We need 160 a year of an upright web that ties the two girders of a coil cart together under the ends of its deck.

Take the middle of the deck's underside as datum. The web is welded to the deck above, to girder plates whose faces stand 540 to each side, and to a flat flange 150 wide whose top lies 170 below. The long weld between deck and girder plate runs through both upper corners.

A steel conduit of 60 outside diameter passes through, 430 to one side, its centre 85 below the deck. The frame is welded upside down, so the conduit settles toward the deck.

A coil saddle presses down with up to 121 kN on each side, somewhere between 425 and 538 from the middle.

With deck and flange welded on, this plate is the web of an I-beam, so it mainly carries shear. It is cut from S355, 1,080 x 170 x 15.

The worst place is the conduit's hole, when a small coil puts its load right beside it. There 108 mm of height is left: 121,000 / (108 x 15) = 75 MPa, which is low.

The hole is 62 across for a 60 conduit, and its centre lies 86 below the deck. With the frame upside down, the conduit rests on the deck's side of the hole and so comes to its 85. A second hole mirrors the first. It costs one more cut, and the welder can fit the plate either way round.

Both upper corners are cut back by 20 to let the long welds pass.

The model, in build123d:

```python
"""Nose cross web."""

from build123d import *

DECK_TOP = 670
EDGE_DEPTH = 210
PLATE = 20
RIB = 15
UNDER = DECK_TOP - PLATE
EDGE_Z = DECK_TOP - EDGE_DEPTH
WHEEL_X = 765
BOX_OFFSET = 165
WEB_OFFSET = 50
INNER_CHEEK_X = WHEEL_X - BOX_OFFSET - WEB_OFFSET
NOSE_BAY_X = INNER_CHEEK_X - PLATE / 2
SNIPE = 20
PIPE_PLAY = 2  # a tube lies on the deck's side of its holes while the frame is welded upside down
CONDUIT = (60, 5)
CONDUIT_Z = 565
SIGNAL_X = 430


def through(d):
    Cylinder(d / 2, 200, mode=Mode.SUBTRACT)


SHALLOW = UNDER - EDGE_Z
width = 2 * NOSE_BAY_X
height = SHALLOW - PLATE
holes = (SIGNAL_X,)

with BuildPart() as part:
    with BuildSketch() as sketch:
        Rectangle(width, height, align=(Align.CENTER, Align.MAX))
        chamfer(sketch.vertices().group_by(Axis.Y)[-1], SNIPE)
    extrude(amount=RIB / 2, both=True)
    for x in holes:
        with Locations(*[(s * x, CONDUIT_Z - PIPE_PLAY / 2 - UNDER) for s in (-1, 1)]):
            through(CONDUIT[0] + PIPE_PLAY)

result = part.part
```
